This is the top of a quadcopter motor's spinning bell. It joins the steel magnet ring to the shaft and drives the propeller with up to 1.5 N m, at 7,900 rpm under load. Heights are from the arm.

Magnet ring: bore 46 mm, outside 50, top edge at 34, bonded to this piece. Inside it sit 14 magnets, each 20° wide and 1.2 mm thick, top ends at 31. They need an even pitch when they are glued in. The fixed stator is 43 mm across up to 31, and its coils, inside a 41 mm circle, reach 34.2.

Shaft: a 9.04 mm seat above a 10.4 mm collar whose top is at 38. The propeller's hub, 22 mm across, sits at 45 and is clamped down by a nut; it mustn't slip.

The winding is cooled by air that leaves through the top. Keep it light and true. 2,000 a year.

A light piece that must run true is best turned, with bore and spigot cut in one clamping so that they share an axis. I use aluminium 7075-T6, then mill the openings.

The 9 mm bore presses on the shaft's seat, and the hub's lower face stands on the collar at 38. The top face at 45 is 17 mm across. Ten grooves, 0.3 mm deep, bite into the propeller's hub against slipping.

Between hub and rim run ten spokes, 1.8 mm wide, with the rest open for air. Each carries 1,500 / (10 x 21.7) = 7 N at the rim. The underside slopes from 38 down to 35, which keeps it off the coils at 34.2.

A 45.96 mm spigot enters the magnet ring with room for adhesive, and the rim lands on its top edge. Below 31 the spigot is cut into 14 fingers, 3 mm long, which stand between the magnets and set their pitch without a jig. Their inner face at 44 mm clears the stator by 0.5 all round.

The model, in FreeCAD:

```python
"""Bell cap."""

import math
import FreeCAD as App
import Part
from FreeCAD import Vector

BELL_D = 50
RIM_Z = 36.5
SEAT_Z = 45
SEAT_D = 17
STATOR_D = 43
STATOR_H = 20
STATOR_Z = 11
MAGNETS, MAGNET_T, MAGNET_ARC, AIR_GAP = 14, 1.2, 20, 0.3
RING_ID = STATOR_D + 2 * (AIR_GAP + MAGNET_T)
RING_TOP = 34
GLUE_PLAY = 0.04
CAP_SPIGOT_Z, CAP_INSIDE_D, CAP_INSIDE_Z, CAP_HUB_Z, CAP_BORE = STATOR_Z + STATOR_H, 44, 35, 38, 9
FINGER_H, FINGER_PLAY = 3, 0.15  # fingers on the cap's spigot stand between the magnets; the play in degrees a side
CAP_RIM_W, CAP_CROWN_Z = 1.5, 42
SPOKES, SPOKE_W, VENT_R0, VENT_R1, VENT_CORNER = 10, 1.8, 10.5, 21.7, 1.6
SERRATION = 0.3  # grooves that grip the propeller's hub
EDGE_BREAK = 0.3

ORIGIN, Z_AXIS = Vector(0, 0, 0), Vector(0, 0, 1)


def turned(profile):
    """A solid of revolution about Z from (radius, z) points."""
    points = [Vector(r, 0, z) for r, z in profile]
    return Part.Face(Part.makePolygon(points + points[:1])).revolve(ORIGIN, Z_AXIS, 360)


def polar(shape, count, start=0):
    """Copies of a shape, evenly spaced about Z."""
    return [shape.rotated(ORIGIN, Z_AXIS, start + i * 360 / count) for i in range(count)]


def vent():
    """The opening between two spokes."""
    half = math.pi / SPOKES

    def corner(arc_r, centre_r, side):
        """Start, middle and end of a corner's rounding, from the arc to the spoke."""
        angle = half - math.asin((SPOKE_W / 2 + VENT_CORNER) / centre_r)
        direction = Vector(math.cos(angle), side * math.sin(angle), 0)
        centre = direction * centre_r
        on_arc = direction * arc_r
        on_spoke = centre + Vector(-math.sin(half), side * math.cos(half), 0) * VENT_CORNER
        bisector = (on_arc - centre) + (on_spoke - centre)
        bisector.normalize()
        return on_arc, centre + bisector * VENT_CORNER, on_spoke

    inner_low = corner(VENT_R0, VENT_R0 + VENT_CORNER, -1)
    outer_low = corner(VENT_R1, VENT_R1 - VENT_CORNER, -1)
    outer_high = corner(VENT_R1, VENT_R1 - VENT_CORNER, 1)
    inner_high = corner(VENT_R0, VENT_R0 + VENT_CORNER, 1)
    outline = [
        Part.Arc(*inner_low),
        Part.LineSegment(inner_low[2], outer_low[2]),
        Part.Arc(*outer_low[::-1]),
        Part.Arc(outer_low[0], Vector(VENT_R1, 0, 0), outer_high[0]),
        Part.Arc(*outer_high),
        Part.LineSegment(outer_high[2], inner_high[2]),
        Part.Arc(*inner_high[::-1]),
        Part.Arc(inner_high[0], Vector(VENT_R0, 0, 0), inner_low[0]),
    ]
    return Part.Face(Part.Wire([curve.toShape() for curve in outline]))


bore, spigot, rim, c = CAP_BORE / 2, (RING_ID - GLUE_PLAY) / 2, BELL_D / 2, EDGE_BREAK
tips = CAP_SPIGOT_Z - FINGER_H
cap = turned([(bore, CAP_HUB_Z + c), (bore + c, CAP_HUB_Z), (SEAT_D / 2, CAP_HUB_Z), (CAP_INSIDE_D / 2, CAP_INSIDE_Z), (CAP_INSIDE_D / 2, tips),
              (spigot - c, tips), (spigot, tips + c), (spigot, RING_TOP), (rim, RING_TOP), (rim, RIM_Z - c), (rim - c, RIM_Z),
              (rim - CAP_RIM_W, RIM_Z), (SEAT_D / 2, CAP_CROWN_Z), (SEAT_D / 2, SEAT_Z - c), (SEAT_D / 2 - c, SEAT_Z), (bore, SEAT_Z)])
cap = cap.cut(polar(vent().extrude(Vector(0, 0, SEAT_Z)), SPOKES))

# a seat for each magnet, which leaves the fingers
flank = math.radians(MAGNET_ARC / 2 + FINGER_PLAY)
x, y = BELL_D * math.cos(flank), BELL_D * math.sin(flank)
corners = [Vector(x / 4, -y / 4, CAP_SPIGOT_Z), Vector(x, -y, CAP_SPIGOT_Z),
           Vector(x, y, CAP_SPIGOT_Z), Vector(x / 4, y / 4, CAP_SPIGOT_Z)]
seat = Part.Face(Part.makePolygon(corners + corners[:1])).extrude(Vector(0, 0, -FINGER_H))
cap = cap.cut(polar(seat, MAGNETS, MAGNET_ARC / 2))

length, width = SEAT_D / 2 - 3, SERRATION * math.sqrt(2)
groove = Part.makeBox(length, width, width, Vector(-length / 2, -width / 2, -width / 2))
groove.rotate(ORIGIN, Vector(1, 0, 0), 45)
groove.translate(Vector((SEAT_D + CAP_BORE) / 4, 0, SEAT_Z))
cap = cap.cut(polar(groove, SPOKES))

result = cap
Part.show(result)
```
